- Job: keeps the lower steering bearing of a robot's wheel module from working down out of its seat.
- Datum: the steering axis and the flat underside of the module housing.
- Bearing: 40 x 68 x 15 mm, its lower face flush with that underside.
- Housing: four M4 threads, 12 mm deep, on a 78 mm circle at 45° to the module's sides.
- A 46 mm column turns through the middle.
- Room: a 102 mm square notch in the floor plate surrounds the place. The column's flange turns 23 mm below the underside.
- Load: the wheel's load goes up into the housing. When the robot is lifted, the upper steering bearing holds the wheel; at worst its weight, under 100 N, pulls down here.
- Indoors, dry. 16 a year.

The load is light and everything lies in one plane, so a flat ring is enough. I laser-cut it from 3 mm 5052 sheet, which needs no tool for 16 pieces.

The 58 mm bore covers the outer 5 mm of the bearing all round. It also leaves 6 mm to the turning column. The outside is 88 mm: that puts 5 mm of ring beyond the screw circle and stays 7 mm inside the floor plate's notch.

Four 4.5 mm holes take M4 screws. At 100 N each carries 25 N. Because bearing and housing are flush, the ring needs no step and can go on either way up.

CAD program (OpenSCAD, mm):

```openscad
// Bearing retainer. z = 0 is its lower face; the upper one, at z = 3, bears on the housing's underside.

$fn = 96;

CLEARANCE_M4 = 4.5;
BEARING_6008 = [40, 68, 15];
CORNER = 44;
RETAINER_T = 3;
RETAINER_PCD = 78;
eps = 0.01;


module circle_of(pcd, start = 0, count = 6) {
    for (k = [0 : count - 1])
        rotate(start + 360 * k / count)
            translate([pcd / 2, 0, 0])
                children();
}


difference() {
    cylinder(r = CORNER, h = RETAINER_T);
    translate([0, 0, -eps])
        cylinder(r = BEARING_6008[1] / 2 - 5, h = RETAINER_T + 2 * eps);
    translate([0, 0, -eps])
        circle_of(RETAINER_PCD, 45, 4)
            cylinder(d = CLEARANCE_M4, h = RETAINER_T + 2 * eps);
}
```
